The nut turns a lead screw's rotation into the push and pull of an actuator rod: 1,500 N either way, 2,500 N in a jam, at 180 rpm and 15% duty, in grease. Take the rod's rear end face as datum.

The screw is Tr12 x 2, steel. With the nut at home, its thread begins 5.4 mm behind the datum, with a relief behind it. The rod is 21.9 mm outside, with an M20 x 1 thread 14 mm deep in its end. Around them is a tube of 29 mm bore with two opposite ribs, 4 mm wide, reaching in to 13 mm from the axis; they must stop the nut from turning against 2.3 N m. They enter from the front at assembly.

At home the nut stops on a ring, 25.6 to 27.9 mm across, 10 mm behind the datum. At full stroke its front meets a buffer ring of 22.6 mm bore, and a stop on the screw's tip is then 22 mm ahead of the datum. We build 10,000 a year.

Phosphor bronze runs well on a greased steel screw, and the shape is a lathe job with two milled grooves.

The nut has a head behind the rod and a threaded spigot inside it. The head is 28.6 mm across, so it also guides the rod's rear end in the tube, and 10 mm long to reach the home stop. The spigot adds 12 mm. That makes 22 mm of thread, about 9.5 full turns between the countersunk mouths: 1,500 / 328 mm² = 4.6 MPa on the flanks, 7.6 MPa in a jam. At home the screw's thread fills only about 8 of these turns, or 275 mm²: 5.5 MPa, and 9.1 MPa in a jam there.

The grooves are 4.5 mm wide for the 4 mm ribs, with countersinks at the front that lead them in. Their floors lie 11.5 mm from the axis, which leaves 5 mm over the screw thread. At 2.3 N m each rib presses with about 83 N. The thinnest section, the relief behind the spigot's thread, sees 17 MPa at 2,500 N.

CAD program (build123d, mm):

```python
"""Drive nut. z = 0 is its head's rear face, 10 mm behind the rod's rear end face, and z runs forward into the rod.

Names in _AT, _FROM and _TO are places along the screw with the nut at home, from a point 65 mm behind the rod's rear end face.
"""

import functools
import math
from build123d import *

END_PLAY = 0.1  # the screw's, set by shims at assembly
EDGE = 0.5  # lead-in chamfers
SCREW_BUSH = (10, 14, 10)  # ISO 2795
THRUST_H = 9
THRUST_SHIM = (17, 24, 0.5)  # bore, outside, thickness; one lies under each of the screw's two thrust bearings
BEVEL_END_AT = 21
RIB_LEAD_R = 14.2
RIB_LEAD_D = 6.2
WEB_FROM = BEVEL_END_AT + THRUST_H + END_PLAY + THRUST_SHIM[2]  # the wall between the screw's two thrust bearings
WEB_TO = WEB_FROM + SCREW_BUSH[2]
THRUST_AT = WEB_TO + THRUST_SHIM[2]
NUT_AT = 55  # the ring on which the nut stops at home
RELIEF = 2
SCREW_D, SCREW_LEAD, SCREW_ROOT_D, SCREW_FLANK = 12, 2, 9.5, 15  # a lead angle of 3.3 deg holds the rod without power
NUT_MINOR_D, NUT_MAJOR_D, NUT_MOUTH_D, THREAD_PLAY = 10, 12.5, 13, 0.15
SCREW_ROOT_W = SCREW_LEAD / 2 - (SCREW_D - SCREW_LEAD / 2 - SCREW_ROOT_D) * math.tan(math.radians(SCREW_FLANK))
NUT_ROOT_W = SCREW_ROOT_W + THREAD_PLAY
THRUST_COLLAR_T = 3
SHOULDER_AT = THRUST_AT + THRUST_H + THRUST_COLLAR_T
SCREW_LAND, SCREW_RELIEF = 1.5, 5
NUT_D, NUT_HEAD_L, NUT_L, NUT_GROOVE_W, NUT_GROOVE_R, NUT_GROOVE_BLEND = 28.6, 10, 22, 4.5, 11.5, 2
ROD_THREAD = 20
DOWN = (Align.CENTER, Align.CENTER, Align.MAX)


def tan(degrees):
    return math.tan(math.radians(degrees))


def outline(points, plane=Plane.XY):
    with BuildSketch(plane) as sketch:
        with BuildLine():
            Polyline(*points, close=True)
        make_face()
    return sketch.sketch


def half_section(points, frame=Plane.XY):
    """Half the section of a round piece, from (radius, z) points; it is revolved about the frame's z."""
    return outline(points, Plane(frame.origin, x_dir=frame.x_dir, z_dir=-frame.y_dir))


def window(x0, x1, y0, y1, z, radius=0.6):
    with BuildSketch(Plane.XY.offset(z)) as sketch:
        with Locations(((x0 + x1) / 2, (y0 + y1) / 2)):
            RectangleRounded(abs(x1 - x0), abs(y1 - y0), radius) if radius else Rectangle(abs(x1 - x0), abs(y1 - y0))
    return sketch.sketch


def thread_turn(root_r, out_r, root_w, flank, lead):
    """One right-hand turn of a trapezoidal groove, starting on +x at z = 0."""
    spread = root_w / 2 + abs(out_r - root_r) * tan(flank)
    section = half_section([(root_r, -root_w / 2), (out_r, -spread), (out_r, spread), (root_r, root_w / 2)])
    with BuildPart() as turn:
        with BuildLine() as path:
            Helix(lead, lead, (root_r + out_r) / 2)
        sweep(section, path.line, is_frenet=True)
    return turn.part


def rib_leads(z):
    """Two countersinks that lead the tube's ribs into their grooves."""
    with BuildPart() as leads:
        with Locations((RIB_LEAD_R, 0, z), (-RIB_LEAD_R, 0, z)):
            Cone(0, RIB_LEAD_D / 2, RIB_LEAD_D / 2, align=DOWN)
    return leads.part


def threaded_spigot(diameter, end, shoulder):
    """From its chamfered end to the relief at its shoulder."""
    way, r = math.copysign(1, shoulder - end), diameter / 2
    return [(r - 0.7, end), (r, end + 0.7 * way), (r, shoulder - RELIEF * way), (r - 0.7, shoulder - RELIEF * way), (r - 0.7, shoulder)]


THREAD_FROM = SHOULDER_AT + SCREW_LAND + SCREW_RELIEF
NUT_OUT = [(NUT_D / 2 - EDGE, 0), (NUT_D / 2, EDGE), (NUT_D / 2, NUT_HEAD_L - 0.3), (NUT_D / 2 - 0.3, NUT_HEAD_L)] + threaded_spigot(ROD_THREAD, NUT_L, NUT_HEAD_L)[::-1]
NUT_PHASE = (THREAD_FROM + SCREW_LEAD / 2 - NUT_AT) % SCREW_LEAD  # where its groove crosses +x


@functools.cache
def make_drive_nut():
    groove = thread_turn(NUT_MAJOR_D / 2, NUT_MINOR_D / 2 - 0.2, NUT_ROOT_W, SCREW_FLANK, SCREW_LEAD)
    sink = (NUT_MOUTH_D - NUT_MINOR_D) / 2
    with BuildPart() as nut:
        revolve(half_section([(NUT_MINOR_D / 2, sink), (NUT_MOUTH_D / 2, 0), *NUT_OUT, (NUT_MOUTH_D / 2, NUT_L), (NUT_MINOR_D / 2, NUT_L - sink)]), Axis.Z)
        for k in range(-2, math.ceil(NUT_L / SCREW_LEAD) + 1):
            add(Pos(0, 0, NUT_PHASE + k * SCREW_LEAD) * groove, mode=Mode.SUBTRACT, clean=False)
        for side in (1, -1):
            extrude(window(side * NUT_GROOVE_R, side * NUT_D, -NUT_GROOVE_W / 2, NUT_GROOVE_W / 2, 0, NUT_GROOVE_BLEND), amount=NUT_HEAD_L, mode=Mode.SUBTRACT)
        add(rib_leads(NUT_HEAD_L), mode=Mode.SUBTRACT)
    return nut.part


result = make_drive_nut()
```
